All the water a pool robot draws, 6 L/s, passes outward through this filter, which must stop 100 micron grit, hold 2 litres of debris and come off by hand for rinsing. Heights are from the top of the robot's removable lid, widths from its middle: the filter's lower edge grips a rim 306 mm long and 209 mm wide, 21 mm high but only 7 mm across the middle. A screened motor housing hangs between, its underside at height 9 mm and its sides 62 to 63.5 mm from the middle along the whole length. Side ribs stand 101.5 mm out and end ribs 157 mm out, and two upright wire hoops on the lid, 294 mm long and 83 mm out, reach height 141 mm. It works in chlorinated water; 6,000 are needed a year, with two separate end panels and an elastic tape, 6 mm wide and 1.2 mm thick, sewn round the lower edge.

The housing splits the room, so the cloth forms two tall lobes, one over each hoop, joined by a low saddle that passes under the housing. One long panel makes this whole section, die-cut flat from 70 micron polyester and sewn to the ends.

Each lobe is 33.5 mm wide inside and reaches the hoop's top at 141 mm. From 33 mm above the lid upward, the two hold about 2.2 L. The panel has about 0.2 m² of cloth, so 6 L/s pass at only 0.03 m/s.

Suction pulls the cloth outward. It therefore starts 2 to 4 mm from the sides of the housing's screen, 1 mm below its underside and 0.7 mm from the side ribs, and leans on them when loaded, instead of sealing against flat walls.

Below the lobes the panel widens to the lid's rim and is cut 0.3 mm tight on each side. Sewing can vary by more than that, so the grip comes from the elastic tape round the hem, which is stretched over the rim and presses the cloth against it. The tape ends at height 6.5 mm, so it also bears where the rim is only 7 mm high.

The model, in FreeCAD:

```python
"""Filter bag. 70 micron polyester cloth: one long panel, overlocked to two end panels; seam allowances are left out. x runs along the lid, whose top is at z = 19"""

import math

import FreeCAD as App
import Part
from FreeCAD import Vector

BODY_LOW = 21.8
GASKET_GAP = 2.8
LID_TOP = BODY_LOW - GASKET_GAP
LID_RIM_X = 153
LID_RIM_Y = 104.5
BAG_T, BAG_TOP, BAG_INNER_Y, BAG_OUTER_Y, BAG_SADDLE, BAG_WAIST, BAG_GRIP = 0.8, 160, 66.5, 100, 26.2, (52, 80), 0.3
BAG_TOP_R = 12
BAG_FOLD_R = 10

BAG_X, BAG_HEM_Y = LID_RIM_X - BAG_GRIP, LID_RIM_Y - BAG_GRIP
BAG_CORNERS = [(BAG_INNER_Y, BAG_SADDLE, BAG_FOLD_R + BAG_T), (BAG_INNER_Y, BAG_TOP, BAG_TOP_R), (BAG_OUTER_Y, BAG_TOP, BAG_TOP_R), (BAG_OUTER_Y, BAG_WAIST[1], BAG_FOLD_R + BAG_T), (BAG_HEM_Y, BAG_WAIST[0], BAG_FOLD_R)]


def bag_section():
    """Two lobes that stand either side of the screen."""
    half = BAG_CORNERS + [(BAG_HEM_Y, LID_TOP - 5, 0)]
    corners = half[::-1] + [(-y, z, r) for y, z, r in half]
    points = [Vector(-BAG_X, y, z) for y, z, r in corners]
    edges = []
    last = points[0]
    for i in range(1, len(points)):
        corner, r = points[i], corners[i][2]
        if r == 0:
            edges.append(Part.LineSegment(last, corner).toShape())
            last = corner
            continue
        back = (points[i - 1] - corner).normalize()
        ahead = (points[i + 1] - corner).normalize()
        angle = back.getAngle(ahead) / 2
        reach = r / math.tan(angle)
        start, end = corner + back * reach, corner + ahead * reach
        middle = corner + (back + ahead).normalize() * (r / math.sin(angle) - r)
        edges.append(Part.LineSegment(last, start).toShape())
        edges.append(Part.Arc(start, middle, end).toShape())
        last = end
    edges.append(Part.LineSegment(last, points[0]).toShape())
    return Part.Face(Part.Wire(edges))


section = bag_section()
along = Vector(2 * BAG_X, 0, 0)
inside = section.extrude(along)
outside = section.makeOffset2D(BAG_T).extrude(along)

# the bag is open below, where it meets the lid
above_lid = Part.makeBox(2 * BAG_X + 20, 2 * LID_RIM_Y + 20, BAG_TOP, Vector(-BAG_X - 10, -LID_RIM_Y - 10, LID_TOP))
bag = outside.cut(inside).common(above_lid).removeSplitter()

result = bag
Part.show(result)
```
